- Job: the moving plate of a delta robot, which carries the tool.
- Datum: the plate's centre, at the height of its ball joints.
- Links: three pairs, 120° apart. Their cups fit 10 mm balls, whose centres lie on lines 36 mm from the centre, 60 mm apart on each line. The cups come on along those lines, from outside, and press with 1.2 N each.
- The links swing up to 37° to each side.
- Tool, from below: three M3 screws on a 40 mm circle, midway between the link pairs. Its 25 mm body rises through the middle.
- Load: 20 g, tool included.
- Every gram here comes off the motors' small reserve.
- Classroom use, greased joints, 20 a year.

Six balls and a tool face in one light piece make this a print in ABS. It is 9.6 mm thick, just under the balls' 10 mm, so each ball starts on a small flat when the plate lies on its top face. The layers run through the 4.6 mm necks instead of across them.

Most of the plate is pocketed from below. That leaves a 0.6 mm deck, 0.9 mm rims and three ribs, with 3 mm kept solid behind each neck. In the print the pockets face up, so they need no supports.

The middle hole is 29 mm, leaving 2 mm all round the tool's body. Three 6 mm bosses end flush with the rims and form the tool's seat. Their 2.5 mm holes, 8 mm deep, let M3 screws form their own thread. They stand upright in the print, so they come out round.

The part in build123d (millimetres):

```python
"""Platform."""

from build123d import *

LEGS = (1, 2, 3)
LEG_STEP = 120
BALL_SPAN = 60
WRIST_R = 36
M3_PILOT = 2.5
LEAD_IN = 0.4  # chamfer of mouths, and of edges that lie on the printer's bed
WALL = 0.9
SKIN = 0.6
PLATE_T = 9.6
BALL_D, NECK_D, NECK_ROOT = 10, 4.6, 0.8
END_HALF = 24
END_OUT = 4.5
END_CORNER = 3
PLATFORM_HOLE, PLATFORM_WAIST, PLATFORM_IN = 29, 25, 4
NECK_BLOCK = 3  # solid behind each neck
TOOL_PCD, TOOL_BOSS, TOOL_HOLE_DEPTH = 40, 6, 8  # three bosses, flush with its rims, seat a tool and take its thread-forming M3 screws


def turned(leg):
    return Rot(0, 0, LEG_STEP * (leg - 1))


def point(place, x=0, y=0, z=0):
    return (place * Pos(x, y, z)).position


def ball_pair():
    """Two balls on their necks along y, each with a small flat on which it starts from the bed."""
    with BuildPart() as pair:
        with GridLocations(0, BALL_SPAN, 1, 2):
            Sphere(BALL_D / 2)
        with BuildSketch():
            Rectangle(NECK_D / 2, BALL_SPAN, align=(Align.MIN, Align.CENTER))
            Rectangle(NECK_D / 2 + NECK_ROOT, 2 * (END_HALF + NECK_ROOT), align=(Align.MIN, Align.CENTER))
            with Locations((NECK_D / 2 + NECK_ROOT, 0)), GridLocations(0, 2 * (END_HALF + NECK_ROOT), 1, 2):
                Circle(NECK_ROOT, mode=Mode.SUBTRACT)
        revolve(axis=Axis.Y)
        Box(2 * BALL_D, 2 * BALL_SPAN, PLATE_T, mode=Mode.INTERSECT)
    return pair.part


tip, heel, balls = WRIST_R + END_OUT, WRIST_R - PLATFORM_IN, ball_pair()
with BuildPart() as platform:
    with BuildSketch() as plan:
        with BuildLine():
            for leg in LEGS:
                this, following = turned(leg), turned(leg + 1)
                Polyline(point(this, heel, -END_HALF), point(this, tip, -END_HALF), point(this, tip, END_HALF), point(this, heel, END_HALF))
                ThreePointArc(point(this, heel, END_HALF), point(turned(leg + 0.5), PLATFORM_WAIST), point(following, heel, -END_HALF))
        make_face()
        fillet(plan.vertices(), END_CORNER)
        Circle(PLATFORM_HOLE / 2, mode=Mode.SUBTRACT)
    extrude(amount=PLATE_T / 2, both=True)
    chamfer(platform.faces().sort_by(Axis.Z)[-1].edges(), LEAD_IN)
    with PolarLocations(WRIST_R, len(LEGS)):
        add(balls)
    with BuildSketch(Plane.XY.offset(-PLATE_T / 2)):  # pockets, open to the underside
        add(plan.sketch)
        offset(amount=-WALL)
        with PolarLocations(0, len(LEGS), LEG_STEP / 2):
            Rectangle(WRIST_R, WALL, align=(Align.MIN, Align.CENTER), mode=Mode.SUBTRACT)
        with PolarLocations(TOOL_PCD / 2, len(LEGS), LEG_STEP / 2):
            Circle(TOOL_BOSS / 2, mode=Mode.SUBTRACT)
        with PolarLocations(WRIST_R, len(LEGS)), GridLocations(0, 2 * END_HALF, 1, 2):
            Rectangle(2 * PLATFORM_IN + 2 * END_CORNER, 2 * NECK_BLOCK, mode=Mode.SUBTRACT)
    extrude(amount=PLATE_T - SKIN, mode=Mode.SUBTRACT)
    with Locations(Pos(0, 0, -PLATE_T / 2) * Rot(180, 0, 0)), PolarLocations(TOOL_PCD / 2, len(LEGS), LEG_STEP / 2):
        CounterSinkHole(M3_PILOT / 2, M3_PILOT / 2 + LEAD_IN, TOOL_HOLE_DEPTH, 90)

result = platform.part
```
